- Lower half of a pool robot's jet head, which turns on top of the robot and sends the pump's water out at one side. Datum: the turning axis, at the top of the pump's duct; y points to the outlet.
- Duct: 55 mm across outside. Water rises through it and must pass freely. Inside it, a 9 mm boss and nine vanes end at the datum, and the head rests on the boss and the three vanes that reach it while the pump is off.
- Journal: 6.9 mm across at the datum, 7.2 mm at +15.4 mm, where a 12 mm flange holds the head down.
- The fixed shell lies 7.5 mm below the datum.
- The upper half joins at +5 mm. Its outline is a circle of 61 mm radius centred at y = 4, running out to a spout 54 mm wide at y = 65. Four 2.9 mm tapping screws come from above at (±50, -10) and (±43, 31), through posts of the upper half that end at +9 mm; their tips reach +1.5 mm.
- A stop on the handle, 70.5 to 79.5 mm from the axis, must catch this part between -3 and +1 mm, on faces at y = 2.5 and -4.5.
- Someone may lift the full robot by the head: 70 N.
- 50,000 a year.

The 70 N lift governs the middle of the part. It runs from the rim to the hub across the open duct, so I use three thin, deep arms. They are about 2.3 mm wide, which blocks little water, and 11 mm deep at the hub, tapering to the rim. Each takes 23 N over 22 mm, and the worst section sees about 12 MPa, modest for ABS.

The hub is 15 mm long to keep the head from rocking. Its bore starts at 7.1 mm and widens with the journal, for 0.2 mm of play throughout. The arms pass 1.2 mm above the duct, and a collar surrounds the duct with about 0.65 mm of clearance, so no seal rubs.

The floor starts 3 mm below the datum, 4.5 mm clear of the shell. Floor and walls are about 2.2 mm thick.

One finger, 7 mm wide at the tip, reaches out to 75.5 mm and laps the stop by 5 mm. The mould parts along its top. Four cored bosses take the screws.

The part in build123d (millimetres):

```python
"""Head base. Z = 138 is the brief's datum, the top of the pump's duct."""

import math
from build123d import *

HALF_DEGREE, DRAFT, SIDE_DRAFT = (math.tan(math.radians(a)) for a in (0.55, 1, 3))
PILOT_29 = 2.3
BOSS_29 = 6.2
HEAD_R, HEAD_Y, SPOUT_X, SPOUT_Y = 61, 4, 27, 65
HEAD_FOOT, HEAD_SEAM, HEAD_WALL = 135, 143, 2.2
LOWER_FINGER = (75.5, -1, HEAD_FOOT + 4)
LOWER_FINGER_Z = LOWER_FINGER[2]
HEAD_SCREWS = ((50, -10), (43, 31))
DUCT_R = 25
DUCT_TOP = 138
GUARD_ARMS = 3
ARM_GAP = 1.2
ARM_DEPTH = 11
HEAD_HUB_L = 15
PIVOT_D, PIVOT_PLAY = 6.9, 0.2  # the journal at the datum, and the bore's play on it; the finger rocks by 1 mm


def mirrored(half):
    """Corners of the +X half, then their images."""
    return [*half, *((-x, y, *rest) for x, y, *rest in reversed(half) if x)]


def oblong(x0, x1, y0, y1, radius=0):
    return [(x0, y0, radius), (x1, y0, radius), (x1, y1, radius), (x0, y1, radius)]


def grown(corners, grow):
    """The corners of the outline that lies `grow` further out."""
    points, out = [Vector(c[0], c[1]) for c in corners], []
    way = math.copysign(1, sum(a.cross(b).Z for a, b in zip(points, points[1:] + points[:1])))
    for k, corner in enumerate(corners):
        come, go = (points[k] - points[k - 1]).normalized(), (points[(k + 1) % len(points)] - points[k]).normalized()
        at = points[k] + (come + go).cross(Vector(0, 0, way)) * grow / (1 + come.dot(go))
        radius = corner[2] if len(corner) > 2 else 0
        out.append((at.X, at.Y, radius and max(radius + grow * math.copysign(1, way * come.cross(go).Z), 0.3)))
    return out


def sketch(corners, grow=0.0, on=Plane.XY):
    """A face of lines and tangent arcs."""
    corners = grown(corners, grow)
    points, ends, edges = [Vector(x, y) for x, y, _ in corners], [], []
    for k, (_, _, radius) in enumerate(corners):
        back, on_to = (points[k - 1] - points[k]).normalized(), (points[(k + 1) % len(points)] - points[k]).normalized()
        half = math.acos(back.dot(on_to)) / 2
        reach, bow = radius / math.tan(half), radius / math.sin(half) - radius
        ends.append((points[k] + back * reach, points[k] + (back + on_to).normalized() * bow, points[k] + on_to * reach))
    for k, arc in enumerate(ends):
        if (arc[0] - ends[k - 1][2]).length > 1e-6:
            edges.append(Edge.make_line(ends[k - 1][2], arc[0]))
        if corners[k][2]:
            edges.append(Edge.make_three_point_arc(*arc))
    return on * Face(Wire(edges))


def drafted(corners, *levels, on=Plane.XY, mode=Mode.ADD):
    """Feature: an outline lofted straight through levels of (height, growth)."""
    return loft([sketch(corners, grow, on.offset(height)) for height, grow in levels], ruled=True, mode=mode)


def straight(corners, start, end, grow=0.0, on=Plane.XY, mode=Mode.ADD):
    """Feature: an outline extruded from one height to another."""
    return extrude(sketch(corners, grow, on.offset(start)), end - start, dir=on.z_dir, mode=mode)


def rounds(places, z0, z1, d0, d1=None, mode=Mode.ADD):
    """Feature: a round boss or hole at each place, d0 across at z0 and d1 at z1."""
    with Locations(*[(x, y, (z0 + z1) / 2) for x, y, *_ in places]):
        return Cone(d0 / 2, d1 / 2, z1 - z0, mode=mode) if d1 else Cylinder(d0 / 2, z1 - z0, mode=mode)


def cored(places, mouth, end, d, mode=Mode.SUBTRACT):
    """Feature: a hole on a drafted core pin, a little over d across at its mouth."""
    (z0, d0), (z1, d1) = sorted(((mouth, d + 0.1), (end, d + 0.1 - 2 * HALF_DEGREE * abs(end - mouth))))
    rounds(places, z0, z1, d0, d1, mode)


ORIGIN = [(0, 0)]


def head_plan():
    """A circle that runs out to the spout along two tangents."""
    reach = math.hypot(SPOUT_X, SPOUT_Y - HEAD_Y)
    turn = math.atan2(SPOUT_Y - HEAD_Y, SPOUT_X) - math.acos(HEAD_R / reach)
    return mirrored([(HEAD_R, HEAD_Y - HEAD_R + 1.5, HEAD_R - 2.5), (HEAD_R, HEAD_Y + HEAD_R * math.tan(turn / 2), HEAD_R - 0.5),
                     (SPOUT_X, SPOUT_Y, 5)])


def finger(tip, width, neck):
    """Plan of a finger, which meets the handle's stop."""
    tip_x, tip_y, _ = tip
    return [(HEAD_R - 3, tip_y - 15), (HEAD_R + 3.5, tip_y - neck / 2, 8), (tip_x, tip_y - width / 2, 1), (tip_x, tip_y + width / 2, 1),
            (HEAD_R + 3.5, tip_y + neck / 2, 8), (HEAD_R - 3, tip_y + 15)]


collar = DUCT_R + 2.9
with BuildPart() as base:
    drafted(head_plan(), (HEAD_FOOT, -1.2), (HEAD_FOOT + 1.2, -0.1), (LOWER_FINGER_Z, 0), (HEAD_SEAM, -0.1))
    drafted(finger(LOWER_FINGER, 7, 9), (HEAD_FOOT, -0.1), (LOWER_FINGER_Z, 0))
    with BuildPart(mode=Mode.SUBTRACT):
        drafted(head_plan(), (HEAD_FOOT + HEAD_WALL, -HEAD_WALL - 0.3), (HEAD_SEAM, -HEAD_WALL))
        rounds(ORIGIN, HEAD_FOOT, HEAD_SEAM, 2 * collar + 4.2, 2 * collar + 4, Mode.SUBTRACT)
        rounds(mirrored(HEAD_SCREWS), HEAD_FOOT, HEAD_SEAM + 1, BOSS_29 + 0.2, BOSS_29, Mode.SUBTRACT)
    rounds(ORIGIN, HEAD_FOOT, HEAD_SEAM, 2 * collar + 0.2, 2 * collar, Mode.SUBTRACT)
    with BuildPart():  # hub on three arms, which bear a lift by the head (70 N) at 12 MPa, and bosses for the upper half
        foot = DUCT_TOP + ARM_GAP
        rounds(ORIGIN, DUCT_TOP, DUCT_TOP + HEAD_HUB_L, 13, 12.6)
        with BuildPart(mode=Mode.PRIVATE) as arm:
            straight([(5, foot), (collar + 1, foot), (collar + 1, HEAD_SEAM), (5, foot + ARM_DEPTH + 0.5)], -2, 2, on=Plane.XZ)
            drafted(oblong(0, collar + 2, -1.1, 1.1), (foot, 0.15), (foot + ARM_DEPTH + 1, 0), mode=Mode.INTERSECT)
        add([arm.part.rotate(Axis.Z, 90 + k * 360 / GUARD_ARMS) for k in range(GUARD_ARMS)])
        bore = PIVOT_D + PIVOT_PLAY
        rounds(ORIGIN, DUCT_TOP, DUCT_TOP + HEAD_HUB_L, bore, bore + 2 * HALF_DEGREE * HEAD_HUB_L, Mode.SUBTRACT)
        rounds(mirrored(HEAD_SCREWS), HEAD_SEAM - 1, HEAD_SEAM + 4, 6.22, 6.1)
    cored(mirrored(HEAD_SCREWS), HEAD_SEAM + 4, HEAD_FOOT + 1.8, PILOT_29)

result = base.part
```
